An electrician wires a 400 V motor in this box on its frame. The datum is the middle of its underside: x toward the fan, y to the back, z up. Below is a full rubber gasket, 66 mm square, on a neck with M4 threads on 57 x 57 mm. Two lead sleeves of 4.5 mm come through at (-17.5, 0) and (24, 0), and an earth screw with 9 mm washers sits on the frame at (-14, -22). A terminal board, 32 x 48 mm, is centred on (8, 0), with two M4 screws at y = -8 and 8; its studs end 24 mm above its seat. The lid is 94 mm square, with screws on 85 x 85 mm, a 0.8 mm gasket and a hollow 6.5 mm deep. Two M20 x 1.5 cable entries face the front. Live parts need 6 mm of air below the lid, the box needs a bond to earth, and IP55 applies. 10,000 a year.

The box must be tight, earthed and roomy enough for fingers. It is die cast in A380 with 3 mm walls and floor, 84 mm square at the bottom and 94 mm at the rim.

The board stands on two bosses at z = 8, so its studs end at z = 32. With the rim at z = 31, gasket and hollow lid leave 6.3 mm of air above them.

An M20 thread needs more than 3 mm of wall. A pad 72 mm wide, flush with the rim, thickens the front to about 7 mm at the entries, and each has a flat spot face for the gland's seal.

Windows in the floor let the sleeves through and leave the earth screw on the frame itself. Their upper edges are rounded to 1.5 mm to spare the leads. Paint would insulate the box, so the four fixing holes have bare 9 mm spot faces, and the screws bond it to the frame.

CAD program (CadQuery, mm):

```python
"""Terminal box."""

import cadquery as cq

DRAFT = 1.5
CLEAR = {3: 3.4, 4: 4.5, 5: 5.5, 6: 6.6, 8: 9}
NECK_SCREWS = 57
TBOX_SIDE = 84
TBOX_RIM = 94
TBOX_HIGH = 31
TBOX_FLOOR = 3
LID_SCREWS = 85
ENTRY_APART, ENTRY_Z, ENTRY_FACE, ENTRY_PAD = 36, 14, 46.2, 72  # 2 x M20 x 1.5, on a pad that is flush with the rim
BOARD_X, BOARD_Z, STUD_GRID, BARE_SEAT, BARE_D = 8, 8, 16, TBOX_FLOOR - 0.3, 9
WINDOW_ROUND = 1.5
LUG_WINDOW = [(-29, 8), (-29, -21), (-21, -21), (-21, -28), (-7, -28), (-7, 8), (-29, 8)]  # near sleeve, earth lug and earth screw
SLEEVE_WINDOW = (24, 0, 12, 16)  # far sleeve

BOARD_HOLES = [(BOARD_X, s * STUD_GRID / 2) for s in (1, -1)]
ENTRIES = [(s * ENTRY_APART / 2, 0) for s in (-1, 1)]
TBOX_INSIDE = (TBOX_SIDE - 4.5, 6)  # at the rim: side, corner radius


def rounded(long, wide, r):
    """A rectangle with rounded corners."""
    return cq.Sketch().rect(long, wide).vertices().fillet(r)


def terminal_box_casting():
    walls = cq.Workplane("XY").placeSketch(rounded(TBOX_SIDE, TBOX_SIDE, 8)).extrude(TBOX_HIGH, taper=-DRAFT)
    rim = (
        cq.Workplane("XY", origin=(0, 0, TBOX_HIGH))
        .placeSketch(rounded(TBOX_RIM, TBOX_RIM, 4.5))
        .extrude(-3.5, taper=2)
    )
    lid_bosses = (
        cq.Workplane("XY", origin=(0, 0, TBOX_HIGH - 3.5))
        .rarray(LID_SCREWS * 0.96, LID_SCREWS * 0.96, 2, 2)
        .placeSketch(rounded(12, 12, 4.2))
        .extrude(-4, taper=2)
    )
    entry_pad = (
        cq.Workplane("XY", origin=(0, 5 - TBOX_RIM / 2, TBOX_HIGH))
        .placeSketch(rounded(ENTRY_PAD, 10, 2))
        .extrude(-TBOX_HIGH, taper=1)
    )
    inside = (
        cq.Workplane("XY", origin=(0, 0, TBOX_HIGH))
        .placeSketch(rounded(TBOX_INSIDE[0], TBOX_INSIDE[0], TBOX_INSIDE[1]))
        .extrude(TBOX_FLOOR - TBOX_HIGH, taper=DRAFT)
    )
    box = walls.union(rim).union(lid_bosses).union(entry_pad).cut(inside)

    # windows in the floor, rounded on the inside
    x, y, long, wide = SLEEVE_WINDOW
    lug_window = (
        cq.Workplane("XY")
        .placeSketch(cq.Sketch().polygon(LUG_WINDOW).vertices().fillet(3))
        .extrude(TBOX_FLOOR, taper=-3)
    )
    sleeve_window = (
        cq.Workplane("XY", origin=(x, y, 0))
        .placeSketch(rounded(long, wide, 3))
        .extrude(TBOX_FLOOR, taper=-3)
    )
    box = (
        box.cut(lug_window)
        .cut(sleeve_window)
        .edges(cq.selectors.BoxSelector((-35, -35, TBOX_FLOOR - 0.1), (35, 35, TBOX_FLOOR + 0.1), boundingbox=True))
        .fillet(WINDOW_ROUND)
    )

    board_bosses = cq.Workplane("XY").pushPoints(BOARD_HOLES).circle(10 / 2).extrude(BOARD_Z, taper=DRAFT)
    return box.union(board_bosses)


neck_holes = cq.Workplane("XY").rarray(NECK_SCREWS, NECK_SCREWS, 2, 2).circle(CLEAR[4] / 2).extrude(TBOX_FLOOR)
bare_seats = (
    cq.Workplane("XY", origin=(0, 0, BARE_SEAT))
    .rarray(NECK_SCREWS, NECK_SCREWS, 2, 2)
    .circle(BARE_D / 2)
    .extrude(TBOX_FLOOR - BARE_SEAT)
)
lid_holes = (
    cq.Workplane("XY", origin=(0, 0, TBOX_HIGH))
    .rarray(LID_SCREWS, LID_SCREWS, 2, 2)
    .circle(2)
    .extrude(-9)
)
board_holes = cq.Workplane("XY", origin=(0, 0, BOARD_Z)).pushPoints(BOARD_HOLES).circle(2).extrude(-9)

entry_plane = cq.Workplane("XZ", origin=(0, -ENTRY_FACE, ENTRY_Z))
entry_faces = entry_plane.pushPoints(ENTRIES).circle(13).extrude(2)
entry_holes = entry_plane.pushPoints(ENTRIES).circle(10).extrude(-8)

result = (
    terminal_box_casting()
    .cut(neck_holes)
    .cut(bare_seats)
    .cut(lid_holes)
    .cut(board_holes)
    .cut(entry_faces)
    .cut(entry_holes)
)
```
